A control cabinet has two doors that meet at a removable middle strip. Two of these parts, one on the floor and one under the roof, hold the strip's ends.

- The cabinet is welded from 1.5 mm steel sheet. Its inner floor is the datum.
- The strip is 40 mm wide and 4 mm thick, and begins 38.5 mm above the floor. Its two 4.5 mm holes are 22 mm apart, 56 mm above the floor.
- Its screws are M4 and come from the front. Nobody can reach behind with a spanner.
- Under the roof the holes lie at the same distance from the part's root. The roof slopes there, about 25 degrees down to the front.
- A mounting plate must slide past the part through a notch 48 mm wide, which ends 69.5 mm above the floor.
- Load: 100 N forward at the screws, from pulling at locked doors.
- 80 a year.

The strip's ends hang free of floor and roof, so each needs a short post with its own threads. A flat laser-cut tab, welded on by one end, is enough. Under the sloping roof its square end touches along the front edge and leaves 1.9 mm open at the back, which the weld must fill.

It is 40 mm wide like the strip and 66 mm high. That leaves 10 mm above the screws and lets the mounting plate's notch pass with 4 mm on each side and 3.5 mm on top.

Thickness decides the rest. At the weld 100 N x 56 mm bends a 40 x 4 mm section to 5600 / 107 = 52 MPa. In the cabinet's own 1.5 mm sheet it would be 5600 / 15 = 370 MPa, and the tab would stay bent. The 4 mm also hold more than five turns of M4, so no nut is needed behind.

The tab is S235, because the cabinet's cold-rolled DC01 is normally sold only up to 3 mm thick. It is powder-coated with the cabinet.

The part in build123d (millimetres):

```python
"""Mullion tab."""

from build123d import *

BACK = (0, 1, 0)
CUT = Mode.SUBTRACT


def row(count, pitch, middle=0):
    """Evenly spaced places about a middle."""
    return [middle + (k - (count - 1) / 2) * pitch for k in range(count)]


MOUNTING_T = 4
TAB_L = 66
TAB_HOLE = 56
TAB_XS = row(2, 22)


def facing(point, way, x_dir=None):
    """The place whose z points along way."""
    return Location(Plane(origin=point, x_dir=x_dir, z_dir=way))


def block(x0, x1, y0, y1, z0, z1, mode=Mode.ADD):
    with Locations((x0, y0, z0)):
        Box(x1 - x0, y1 - y0, z1 - z0, align=Align.MIN, mode=mode)


def pins(diameter, points, way, length, mode=Mode.ADD):
    with Locations(*[facing(p, way) for p in points]):
        Cylinder(diameter / 2, length, align=(Align.CENTER, Align.CENTER, Align.MIN), mode=mode)


def holes(diameter, points, way, depth):
    pins(diameter, points, way, depth, CUT)


with BuildPart() as part:
    block(-20, 20, 0, MOUNTING_T, 0, TAB_L)
    holes(4, [(x, 0, TAB_HOLE) for x in TAB_XS], BACK, MOUNTING_T)

result = part.part
```
